The skid of an outdoor gas generator set has a long member on each side. This is the right-hand one. Datum: the floor at mid-length, under the set's right side; u inward, y toward the radiator end, z up.
- Cross bearers, decks and spill pan are welded to a flat face at u 90, up to z 340. That face also closes the pan's side, where 32 litres stand at z 65.
- A cap and four ribs are welded to the outer side.
- End plates: inner faces at y ±1,326; below z 112 they slope in at 45° to y ±1,220.
- Two M16 holding-down bolts at u 42, y ±1,000, tightened from the side.
- Welded in at z 130: gas pipe, 33.7 across, at y 646; drain spigots, 16 across, at y 180 and 480.
- Lifting: 7.6 kN, spread over 2,660 mm, hangs at y −100; proof lift 1.5 times.
- 300 a year.

The rail has to hang from one point, stand on concrete and close the side of a spill pan. I laser-cut it from 4 mm S235 and fold it once, into a web 340 high and a foot 90 wide. The foot turns outward. That leaves the inner face flat for pan and bearers, and the anchor bolts within reach.

When lifted, the longer overhang is 1,430 mm: 7.6 / 2.66 × 1.43² / 2 = 2.9 kN m. The web alone has 4 × 340² / 6 = 77,000 mm³, so it sees 38 MPa, or 57 MPa at the proof lift, against a yield of 235.

Toward the foot, the web's ends are cut at 45° and clear the sloping end plates by 1.7 mm. The holes for pipe and spigots are 34.5 and 16.3 mm. The spigots slip in for welding with 0.3 mm of play, but 33.7 mm steel tube may measure up to 34.2 mm, and such a pipe would be 0.2 mm too big for a hole with the same play. The pipe's hole is therefore 0.8 over size, which leaves the largest tube 0.3 mm. The lowest edge of any hole in the web is at z 113, well above a full spill. The anchor holes are 18 mm for M16.

The model, in build123d:

```python
"""Right skid rail. The origin is the brief's datum; the rail is built with u along x and then mirrored, so that u runs toward -x."""

import math
from build123d import *

LENGTH = 2660
END = LENGTH / 2
SKID_H = 340
WELD_PLAY = 0.3
SKID_T = 4
RAIL_W = 90
RAIL_SLOPE = 110
ANCHOR_HOLE, ANCHOR_IN, ANCHORS = 18, 42, 2000  # for two M16 holding-down bolts
ENGINE_Y = 380
FACE_Y = -240
OIL_PORT = (125, 420, -262)
HOSE_TAIL_SPIGOT = 16
DRAIN_OUTLET_Y, DRAIN_OUTLET_Z = {"Oil": FACE_Y + OIL_PORT[1], "Coolant": 480}, 130
GAS_INLET_Z = 130
GAS_PIPE, GAS_PIPE_PLAY = 33.7, 0.8  # the tube may measure up to 34.2
R1_PROUD = 4
VALVE_L = 90
COCK_L = 74
NIPPLE_HEX = 10
ELBOW_LEG = 36
VALVE_OFF = 15
NIPPLE_SPAN = NIPPLE_HEX + 2 * R1_PROUD
VALVE_Y = (ENGINE_Y - VALVE_OFF, ENGINE_Y - VALVE_OFF - VALVE_L - NIPPLE_SPAN)
FILTER_Y = VALVE_Y[0] + VALVE_L + NIPPLE_SPAN
COCK_Y = FILTER_Y + (VALVE_L + COCK_L) / 2 + NIPPLE_SPAN
GAS_INLET_Y = COCK_Y + COCK_L / 2 + ELBOW_LEG
X = Vector(1, 0, 0)
Z = Vector(0, 0, 1)
CUT = Mode.SUBTRACT
UP = (Align.CENTER, Align.CENTER, Align.MIN)


def pose(origin, z=Z, x=None):
    """A place at origin whose z (and x) axis points the given way."""
    return Location(Plane(origin, x_dir=x, z_dir=z))


def astride(spacing):
    return -spacing / 2, spacing / 2


def workplanes(plane):
    """The plane, at each place of the pattern that is open."""
    with Locations(plane) as pattern:
        return [Plane(place) for place in pattern.locations]


def outline(*points):
    return Face(Wire.make_polygon(points))


def prism(sketch, plane, start, end, mode=Mode.ADD):
    """A sketch, laid on the plane and extruded between two heights above it."""
    for base in workplanes(plane.offset(start)):
        extrude(base * sketch, end - start, base.z_dir, mode=mode)


def drill(d, points, way):
    """Holes from each point, as deep as the vector way."""
    with Locations([pose(Vector(p), way) for p in points]):
        Cylinder(d / 2, way.length, align=UP, mode=CUT)


def rounded_path(points, radii):
    """The lines and arcs of a path through points, with a radius at each inner corner."""
    points, edges = [Vector(p) for p in points], []
    here = points[0]
    for a, b, c, r in zip(points, points[1:], points[2:], radii):
        u, v = (b - a).normalized(), (c - b).normalized()
        half = math.radians(u.get_angle(v)) / 2
        start, end = b - u * r * math.tan(half), b + v * r * math.tan(half)
        if (start - here).length > 1e-6:
            edges.append(Edge.make_line(here, start))
        if r:
            edges.append(Edge.make_tangent_arc(start, u, end))
        here = end
    if (points[-1] - here).length > 1e-6:
        edges.append(Edge.make_line(here, points[-1]))
    return edges


def folded(t, *points, r=None):
    """The section of a folded sheet: the metal lies left of the line through the points; the inside radius is t unless given."""
    r, near = r or t, [Vector(p) for p in points]
    left = [Z.cross((b - a).normalized()) for a, b in zip(near, near[1:])]
    far = [p + (m + n) * t / (1 + m.dot(n)) for p, m, n in zip(near, [left[0], *left], [*left, left[-1]])]
    outside = [m.cross(n).Z > 0 for m, n in zip(left, left[1:])]
    faces = rounded_path(near, [r + t * o for o in outside]) + rounded_path(far, [r + t * (not o) for o in outside])
    return Face(Wire.combine([*faces, Edge.make_line(near[0], far[0]), Edge.make_line(near[-1], far[-1])], 1e-5)[0])


hand = 1

foot, knee = END - RAIL_SLOPE, RAIL_SLOPE + SKID_T
with BuildPart() as rail:
    prism(folded(SKID_T, (0, 0), (RAIL_W, 0), (RAIL_W, SKID_H)), Plane.XZ, SKID_T - END, END - SKID_T)
    for s in (-1, 1):  # sloped ends
        prism(outline((s * foot, 0), (s * foot, 2 * SKID_T), (s * (END - SKID_T), knee), (s * END, 0)), Plane.YZ, 0, RAIL_W, CUT)
    drill(ANCHOR_HOLE, [(ANCHOR_IN, y) for y in astride(ANCHORS)], Z * SKID_T)
    if hand > 0:
        drill(GAS_PIPE + GAS_PIPE_PLAY, [(RAIL_W, GAS_INLET_Y, GAS_INLET_Z)], -X * SKID_T)  # gas inlet
        drill(HOSE_TAIL_SPIGOT + WELD_PLAY, [(RAIL_W, y, DRAIN_OUTLET_Z) for y in DRAIN_OUTLET_Y.values()], -X * SKID_T)
        mirror(about=Plane.YZ, mode=Mode.REPLACE)

result = rail.part
```
